A child pushes this in by hand to join two plates of a toy dog's leg so that one swings on the other.

- Plates: each 5.9 mm thick, with a 7 mm hole and a recess of 9.2 x 2 mm in both faces. They run 0.4 mm apart.
- The outer plate swings; the piece must sit firmly in the inner one.
- Another part may lie against the inner plate's far face, so nothing can stand out there.
- Motion: up to 66 degrees to and fro, 68 times a minute.
- Load: the drive gives 6.4 N at its crank pin before it slips.
- Push to fit: 40 N at most. A flat lever under its outer end takes it out again, many times over.
- The kit also has a similar-looking fastener that clamps plates fast. A child must be able to tell the two apart before fitting.
- Four go in each kit, 80,000 a year.

It has to spring at every use, so I mould it in acetal, with the shank split into two arms by a 1.8 mm slot and a 4.6 mm bore. Each arm ends in a barb 0.4 mm high. The barb is a crescent with the hole's own radius, so the arm closes by just that 0.4 mm; I expect about 30 N, to be tested.

Under the flange the shank is 6.8 mm, which lets the outer plate swing. Further down it grows to 7.04 mm and grips the inner plate's hole. From flange to barb is 8.2 mm, 0.4 mm more than two closed plates need, and that is the running gap. The push that fits the piece shuts that gap, and then the far face is only 9.8 mm from the flange. So the tip ends at 9.7 mm; at 10 mm it would stand 0.2 mm out of that face, where nothing may. To end there, the barb catches on a ramp only 0.5 mm long, which leaves 0.9 mm for the slope that eases it in. The ramp is the steeper of the two, so the piece levers out harder than it goes in, and that needs testing too.

The head is 9.1 mm across, on a neck that leaves 0.9 mm above the plate for the lever. The flange is a hexagon of 7.8 mm across flats; it fits the round recess and marks the piece as a pivot.

The part in FreeCAD (millimetres):

```python
"""Pivot rivet."""

import math
import FreeCAD as App
import Part
from FreeCAD import Vector

THICK = 5.9
HOLE = 7
RECESS = 2  # in each face; it hides a rivet's flange, its barb, or a neighbour's head
LAND = THICK - 2 * RECESS
DRAFT = 1
WALL_DRAFT = 0.5  # deep walls and cores
RUN = 0.3  # between links that pass each other
FIT = 0.1
HEAD_D, HEAD_H = 9.1, 1
NECK_H = 1.9  # the kit's lever goes in here
FLANGE_D, FLANGE_H = 9, 1  # in the recess
PIVOT_FLANGE_AF = 7.8  # a hexagonal flange tells a pivot rivet from one that holds
SHANK_TIGHT = HOLE + 0.04  # the split end springs against its hole
SHANK_RUNNING = HOLE - 0.2
BARB, BARB_RAMP, BARB_LAND = 0.4, 0.5, 0.1  # about 30 N to push in, and more to lever out
TIP_D, TIP_L = 6.6, 1.5  # ends inside the far face even when the plates touch
RIVET_BORE = 4.6
SLOT_W = 1.8
SLOT_L = 9
RIB = 1.2
DISC_GAP = 0.5  # between the dog's body and the disc that drives the leg
PIVOT_PLAY = (DISC_GAP + RUN) / 2  # the running gap between the two plates


def slope(length, angle=WALL_DRAFT):
    return length * math.tan(math.radians(angle))


def turned(*points):
    """The body of revolution about z of an outline of (radius, z)."""
    outline = [Vector(r, 0, z) for r, z in points]
    face = Part.Face(Part.makePolygon(outline + outline[:1]))
    return face.revolve(Vector(0, 0, 0), Vector(0, 0, 1), 360)


layers = 2
play = PIVOT_PLAY
flats = True

grip, top = layers * THICK - 2 * RECESS + play, FLANGE_H + NECK_H + HEAD_H
tip, crest, tight = -grip - TIP_L, -grip - BARB_RAMP, SHANK_TIGHT / 2
shank = [(SHANK_RUNNING / 2, 0), (SHANK_RUNNING / 2, LAND + 1 - grip), (tight, LAND + 0.2 - grip)] if play > 0 else [(tight, 0)]

part = turned((0, top), (HEAD_D / 2 - 0.2, top - slope(HEAD_D / 2, DRAFT)), (HEAD_D / 2, top - 0.3), (HEAD_D / 2, top - HEAD_H),
              (HOLE / 2, top - HEAD_H), (HOLE / 2, 0), (0, 0))
if flats:
    corner = PIVOT_FLANGE_AF / 2 / math.cos(math.radians(30))
    hexagon = [Vector(corner * math.cos(math.radians(60 * i)), corner * math.sin(math.radians(60 * i)), 0) for i in range(6)]
    flange = Part.Face(Part.makePolygon(hexagon + hexagon[:1])).extrude(Vector(0, 0, FLANGE_H))
else:
    flange = Part.makeCylinder(FLANGE_D / 2, FLANGE_H)
part = part.fuse(flange).removeSplitter()
part = part.fuse(turned((0, 0), *shank, (tight, -grip), (TIP_D / 2 - FIT, tip), (0, tip))).removeSplitter()

# each barb is a crescent, the hole's own circle moved outward, so an arm closes by no more than the barb's height
barb = turned((0, -grip), (HOLE / 2 - BARB, -grip), (HOLE / 2, crest), (HOLE / 2, crest - BARB_LAND), (TIP_D / 2 - BARB, tip), (0, tip))
part = part.fuse([barb.translated(Vector(x, 0, 0)) for x in (-BARB, BARB)]).removeSplitter()

bore = turned((0, tip), (RIVET_BORE / 2, tip), (RIVET_BORE / 2 - slope(top - tip), top - RIB), (0, top - RIB))
slot = Part.makeBox(SLOT_W, HEAD_D, SLOT_L, Vector(-SLOT_W / 2, -HEAD_D / 2, tip))
part = part.cut(bore).cut(slot).removeSplitter()

result = part
Part.show(result)
```
